Eighty of these are needed a year, to centre the rotor of a small flooded boat motor and hold it in when it runs astern. All positions are measured forward from the rotor disc's rear face. The disc is 5 mm thick with a 4.98 mm hole, pressed on. Two plain bushes bored 5.06 mm lie at 6.1 to 11.1 mm and 32 to 37 mm. A collar at 38.2 to 44.2 mm, fixed by an M3 set screw in its middle, bears on the front bush through a washer. Behind the disc there are 4 mm of room, where a 0.7 mm DIN 6799 clip of size 4 backs it. The propeller is screwed to the disc. Astern thrust is up to 45 N, at up to 3,500 rpm, with silty water as the only lubricant.

Since the propeller drives through the disc, the shaft carries no propeller torque, only side loads and the astern thrust. A plain 5 mm bar is enough. It is 316 stainless, because river water runs in the bushes. It is ground after turning: the 0.06 mm of play in the bushes and the 0.02 mm press in the disc both depend on its diameter.

It is 47.5 mm long, reaching 2.5 mm behind the disc and just past the collar in front. Neither the press fit nor a set screw on a smooth shaft should hold thrust alone, so each end has a groove. The rear one is 4 mm in diameter and 0.75 mm wide, for the clip. At 45 N its neck sees 45 / 12.6 = 3.6 MPa. The front one is 4.6 mm in diameter and 3 mm wide, under the set screw. It gives the screw a shoulder, and keeps its burr below the surface so that the collar still comes off. Both ends are chamfered 0.3 mm for entry.

CAD program (CadQuery, mm):

```python
"""Motor shaft. z runs aft, and the rotor disc's rear face is at z = 31. Astern, a clip behind the disc and the collar's screw carry the thrust, each in its groove."""

import cadquery as cq

HUB_Z = (-5, 6.5)
CAN_Z = (7.5, 31)
SHAFT_D = 5
SHAFT_Z = (-14, 33.5)
SET_GROOVE = (4.6, 3)
END_PLAY = 0.2
CLIP_GROOVE = (4, 0.75)

COLLAR_L = 6
FRONT_WASHER_Z = HUB_Z[0] - 2 - END_PLAY
SET_SCREW_Z = FRONT_WASHER_Z - COLLAR_L / 2
SHAFT_GROOVES = [(CLIP_GROOVE[0], CAN_Z[1], CAN_Z[1] + CLIP_GROOVE[1]), (SET_GROOVE[0], SET_SCREW_Z - SET_GROOVE[1] / 2, SET_SCREW_Z + SET_GROOVE[1] / 2)]

shaft = (
    cq.Workplane("XY", origin=(0, 0, SHAFT_Z[0]))
    .circle(SHAFT_D / 2)
    .extrude(SHAFT_Z[1] - SHAFT_Z[0])
    .faces("<Z or >Z")
    .edges()
    .chamfer(0.3)
)
for root, z0, z1 in SHAFT_GROOVES:
    groove = cq.Workplane("XY", origin=(0, 0, z0)).circle(SHAFT_D).circle(root / 2).extrude(z1 - z0)
    shaft = shaft.cut(groove)

result = shaft
```
